The lower idler of a robot's vertical belt sits on a small sliding block that sets the belt's tension, one per robot and 300 a year. The block lies in a plate's pocket, 20.2 mm wide, 34 mm long and 6 mm deep, with corners of 2.5 mm radius; measured from the idler's axis and the plate's front face, an M3 jack screw pulls it from below, 3 mm behind that face, and two M3 screws from behind lock it 10.5 mm below the axis, 11 mm apart. It holds a pressed 6 mm pin whose 7.4 mm collar, 1 mm thick, must lie flush; the idler, 18 mm across, turns from 0.5 to 13.5 mm ahead of the face with up to 252 N of belt load at 7 mm (126 N in each strand), fingers must be kept from its lower side, and a slide passes over it with a channel 23 mm wide whose floor is 19 mm ahead.

The block has to stay within the plate's thickness, except where it guards the idler. It is milled from 6061-T6 square bar. The body is 28 x 20 x 6 mm, which leaves 6 mm of adjustment in the pocket and 0.1 mm play on each side. Corners of 3 mm radius clear the pocket's own.

At the lower end a 3 mm upstand rises 13.5 mm above the body, level with the idler's upper flange and 4 mm from its rim. It keeps fingers out and still passes through the slide's channel.

The pin's hole is reamed 6 mm, with a recess 7.6 mm wide and 1 mm deep for the collar. The jack thread is 9.5 mm deep and stops before the pin.

The belt tries to tip the block over its upper edge. With 252 N acting 10 mm from the jack screw's line, the two lock screws, 22.5 mm from that edge, hold about 112 N together.

The part in CadQuery (millimetres):

```python
"""Z tensioner. A jack screw through the back plate's lower end draws it tight, and two screws from behind lock it. Its upstand keeps fingers from the idler.
Origin on the idler's axis, in the plate's rear face, 8 mm behind its front face; x points up and z forward, toward the idler."""

import cadquery as cq

PITCH = {3: 0.5}
COUNTERBORE = {4: (7.6, 4.2)}  # diameter, depth
DRILL_POINT = 0.3  # length of a 118 degree point, in diameters

seat = 8  # above the motor's face
width = 10
edge = 10  # above the motor's face
high = edge + width + 1.5

PIN_FOOT_D = 6
Z_TENSIONER_W, Z_TENSIONER_ENDS, Z_TENSIONER_FLOOR, Z_PIN_SEAT = 20, (-16, 12), 2, 7  # from the idler; it slides in a pocket
Z_LOCK_SCREWS, Z_JACK_W = [(-10.5, -5.5), (-10.5, 5.5)], (Z_TENSIONER_FLOOR + seat) / 2


def tapped(m, depth):
    """Blind threads; the core hole runs two pitches deeper."""
    core, end = m - PITCH[m], depth + 2 * PITCH[m]
    return (
        cq.Workplane("XY")
        .polyline([
            (0, 0), (0, m / 2), (depth, m / 2), (depth, core / 2),
            (end, core / 2), (end + DRILL_POINT * core, 0),
        ])
        .close()
        .revolve(360, (0, 0), (1, 0))
    )


top, recess = seat, seat - Z_PIN_SEAT
low_end, high_end = Z_TENSIONER_ENDS
length = high_end - low_end

slider = (
    cq.Workplane("XY", origin=(low_end, 0, Z_TENSIONER_FLOOR))
    .box(length, Z_TENSIONER_W, high - Z_TENSIONER_FLOOR, centered=(False, True, False))
    .edges("|Z")
    .fillet(3)
)
slider = slider.cut(
    cq.Workplane("XY", origin=(low_end + 3, 0, top))
    .box(length - 3, Z_TENSIONER_W, high - top, centered=(False, True, False))
)
slider = (
    slider.copyWorkplane(cq.Workplane("XY", origin=(0, 0, top)))
    .pushPoints([(0, 0)])
    .cboreHole(PIN_FOOT_D, COUNTERBORE[4][0], recess)
    .copyWorkplane(cq.Workplane("XY", origin=(0, 0, top)))
    .pushPoints(Z_LOCK_SCREWS)
    .hole(3)
)
slider = slider.cut(tapped(3, 9.5).translate((low_end, 0, Z_JACK_W)))

result = slider
```
